An electric motor has to carry its ratings where a fitter can still read them after years of coolant mist and wiping.

- Lettering needs a clear field of 60 x 22 mm.
- It sits on a flat, painted side of an aluminium housing, at least 120 mm high and 200 mm long.
- Two grooved pins hold it: 2 mm shank, 5 mm long, heads 3.8 mm across and 1.3 mm high, 66 mm apart on the plate's long centre line, in holes 6 mm deep.
- The housing reaches 110 °C.
- It must not stand out more than 3 mm with its pins, and must have no sharp corners.
- 3,000 a year, with ratings that vary by order.

Aluminium 5052-H32 sheet resists coolant and grows with the aluminium housing, so the pins are not strained when it warms. At 3,000 a year a flat outline is laser cut without a die.

The plate is 74 x 26 mm. Its two 2.2 mm holes are 66 mm apart, which leaves 63.8 mm between their edges, and 62.2 mm between the pin heads, for the 60 mm field. Each hole's centre is 4 mm from the end, so the 3.8 mm head lies wholly on the plate.

The sheet is 0.61 mm thick. That leaves 4.4 mm of each pin in the housing, and plate and head together stand out 1.9 mm. Corners are rounded to 1 mm.

Each plate is laser engraved with the ratings of its order before it is fitted, in the 60 x 22 mm field and 0.1 mm deep. A blank plate would tell the fitter nothing, and a printed text would wear off under coolant and wiping. Under the lettering 0.51 mm of the sheet is left. The program builds the plate that all orders share, and the lettering comes with the order.

The part in OpenSCAD (millimetres):

```openscad
// Rating plate.

$fn = 96;

PLATE_L = 74;
PLATE_W = 26;
PLATE_T = 0.61;
PLATE_PIN_PITCH = 66;
PLATE_CORNER_R = 1;
PLATE_HOLE_D = 2.2;
PLATE_PINS = [-PLATE_PIN_PITCH / 2, PLATE_PIN_PITCH / 2];

module plate() {
    linear_extrude(PLATE_T)
        difference() {
            offset(r = PLATE_CORNER_R)
                square([PLATE_L - 2 * PLATE_CORNER_R, PLATE_W - 2 * PLATE_CORNER_R], center = true);
            for (x = PLATE_PINS)
                translate([x, 0])
                    circle(d = PLATE_HOLE_D);
        }
}

// Each order's ratings are then laser engraved, 0.1 deep, in the 60 x 22 field between the pin heads
plate();
```
